- The visible rounded rim at the top of a robot's column, round a sunken drinks tray.
- Datum: the floor under the drive axle's middle; y rearward, z up, in mm.
- Below: front and rear shells end at z 712. Outline there: 290 wide, y −115 to 212. Walls: 3 at the sides and rear, 4.2 in front.
- Inside: the tray's well fills an opening 258 wide, y −78 to 196. Its flange, at z 740, reaches 4.5 beyond the opening and is drawn down by the tray's own screws, until the tray's feet stand on the frame's top plate at z 686.
- Hands rest on it and drinks are spilled over it.
- It must match the glossy shells, with no screws in sight.
- It comes off for service once the tray is out.
- 1,000 a year.

The tray's flange lies over the cover all round the opening, so the cover needs no screws of its own. It is held between the flange and the shells' rims, and lifts off once the tray is out.

The flange can't clamp it directly, though. It stops at z 740 as the tray's feet land on the frame, so with the cover's top at that height too, a cover or shell that is a few tenths low would leave it loose, and a spill could creep under the flange. The top therefore lies 1 mm lower, at z 739, and a strip of soft closed-cell foam, 4 wide and 1.5 thick, is stuck on it round the opening. The flange squeezes the strip to 1 mm, which presses the cover down and keeps drinks out, and the 0.5 mm of squeeze takes up those few tenths.

That leaves sideways location. Eight thin fins, two on each side, hang 6 mm down inside the shells. They taper toward their tips, so the cover finds its place as it is lowered, and they hold the two shells' rims in line with it.

It is moulded in PC-ABS with 3 mm walls, for a gloss that matches the shells. From the outline at z 712 it curves up and inward to z 739, by 10 mm at the sides and rear and about 25 mm in front, and leaves no sharp edge under a hand. Its skin and its hollow narrow upward, so the mould opens straight up and down, without slides. The opening's edge, 3 mm high, narrows upward too, by 1 degree, since an upright one would drag on the mould.

The fins are thin for the sake of the gloss: 0.9 mm at the tip, 1 at the rim and 1.5 under the roof, half the wall. With roots of 1.6 mm at the rim and 2.2 under the roof, three quarters of the wall, sink marks would show outside. The roots start 2 mm outside the shells' inner faces. In front the shell's wall is 4.2 mm and the cover's 3, so from 1 mm outside, the front pair would miss the cover's wall by 0.2 mm at the rim, and the slit would need a sliver of steel in the mould. From 2 mm they run 0.8 mm into it.

The model, in build123d:

```python
"""Shoulder cover."""

import functools
import math
from build123d import *

WALL = 3
FULL = 0.73  # fullness of the corners in plan; 0.55 is a circle
BODY_TOP = 712
BODY_REAR = 212
LEAN, FACE_FLAT = 10, 131
PARTING_Y = -80
SIDE_DRAFT = 1.7
BODY_ROWS = [(170, 189, 40, 50, 3), (300, 171, 55, 52, 0.6), (450, 158, 78, 55, 0), (580, 151, 98, 58, 0), (712, 145, 118, 60, 0), (760, 143, 125, 61, 0)]
SHOULDER_TOP, SHOULDER_SIDE, SHOULDER_FRONT = 739, 10, 22  # the top lies 1 under the tray's flange, which squeezes a 1.5 mm foam strip onto it
TOP_TRAY_FRONT = -78
TOP_TRAY_INSET = 16
SCREEN_Y = -192
SCREEN_Z = 275
FACE_WALL = 4.2
SIDES = (1, -1)  # left, right
X, Y, Z = Vector(1, 0, 0), Vector(0, 1, 0), Vector(0, 0, 1)


def sin(degrees):
    return math.sin(math.radians(degrees))


def cos(degrees):
    return math.cos(math.radians(degrees))


def tan(degrees):
    return math.tan(math.radians(degrees))


def face_y(z):
    """Where the leaning front of the body lies at height z."""
    return SCREEN_Y + (z - SCREEN_Z) * tan(LEAN)


def slab(x, y, z):
    """A block between two values on each axis."""
    x, y, z = sorted(x), sorted(y), sorted(z)
    return Solid.make_box(x[1] - x[0], y[1] - y[0], z[1] - z[0], Plane((x[0], y[0], z[0])))


def plan(z, half, y0, y1, front, rear, inset=0.0, draft=0.0):
    """A level section with full corners. front, rear: half width of the flat, and y where the corner meets the side, which narrows rearward by draft."""
    half, y0, y1 = half - inset, y0 + inset, y1 - inset
    edges = [Edge.make_line((-front[0], y0, z), (front[0], y0, z)), Edge.make_line((rear[0], y1, z), (-rear[0], y1, z))]
    for side in SIDES:
        on_side = lambda y: Vector(side * (half - abs(y - front[1]) * tan(draft)), y, z)
        edges.append(Edge.make_line(on_side(front[1]), on_side(rear[1])))
        for (flat, y), end in ((front, y0), (rear, y1)):
            a, via, b = Vector(side * flat, end, z), on_side(end), on_side(y)
            edges.append(Edge.make_bezier(a, a + (via - a) * FULL, b + (via - b) * FULL, b))
    return Face(Wire(edges))


def fin(at, inward, top, reach=7, hang=6):
    """A locating fin in a cover: at lies on the inside of the shell below, at its rim, and the fin hangs into that shell."""
    plane = lambda z: Plane((at[0], at[1], z), x_dir=inward)
    cut = lambda z, a, b, t: plane(z) * Face(Wire.make_polygon([(a, -t / 2), (b, -t / 2), (b, t / 2), (a, t / 2)]))
    # half the wall's thickness under the roof, against sink marks; the root starts far enough out to meet the cover's wall behind the thicker front shell too
    return Solid.make_loft([cut(at[2] - hang, 1.2, reach, 0.9).outer_wire(), cut(at[2], 0.3, reach + 0.2, 1).outer_wire()], True), \
        Solid.make_loft([cut(at[2], -2, reach + 0.2, 1).outer_wire(), cut(top, -2, reach + 1, 1 + (top - at[2]) * tan(1.2)).outer_wire()], True)


def shoulder_plan(z, inset, front_inset):
    half, corner, flat = BODY_ROWS[-2][1:4]
    return plan(z, half - inset, face_y(BODY_TOP) + front_inset, BODY_REAR - inset, (FACE_FLAT - inset, PARTING_Y + 0.7 * front_inset), (flat, corner), 0, SIDE_DRAFT)


@functools.cache
def shoulder_body(t):
    rows = []
    for angle in (-8, 10, 28, 46, 62, 76, 86):
        rise = (SHOULDER_TOP - BODY_TOP - t) * sin(angle) / sin(86)
        fall = (1 - cos(angle)) * (angle > 0)
        rows.append(shoulder_plan(BODY_TOP + rise, t + (SHOULDER_SIDE - t) * fall + rise * tan(1.5), t + (SHOULDER_FRONT - t) * fall + rise * tan(LEAN)))
    with BuildPart() as body:
        loft(rows)
    return body.part


def well_plan(z, inset):
    """The opening in the shoulder cover."""
    half, corner, flat = BODY_ROWS[-2][1:4]
    return plan(z, half - TOP_TRAY_INSET, TOP_TRAY_FRONT, BODY_REAR - TOP_TRAY_INSET, (100, -48), (flat, corner), inset, SIDE_DRAFT)


half = BODY_ROWS[-2][1]
with BuildPart() as part:
    add(shoulder_body(0))
    add(slab((-300, 300), (-300, 300), (BODY_TOP, 800)), mode=Mode.INTERSECT)
    add(shoulder_body(WALL), mode=Mode.SUBTRACT)
    # the opening narrows upward, for draft
    loft([well_plan(z, (z - SHOULDER_TOP) * tan(1)) for z in (SHOULDER_TOP - 6, SHOULDER_TOP + 1)], ruled=True, mode=Mode.SUBTRACT)
    spots = [((side * (half - WALL - (y - PARTING_Y) * tan(SIDE_DRAFT)), y, BODY_TOP), -side * X) for side in SIDES for y in (-50, 80)]
    spots += [((x, BODY_REAR - WALL, BODY_TOP), -Y) for x in (-40, 40)] + [((x, face_y(BODY_TOP) + FACE_WALL, BODY_TOP), Y) for x in (-60, 60)]
    for at, inward in spots:
        nose, root = fin(at, inward, SHOULDER_TOP)
        add([nose, root & shoulder_body(WALL / 2)])

result = part.part
```
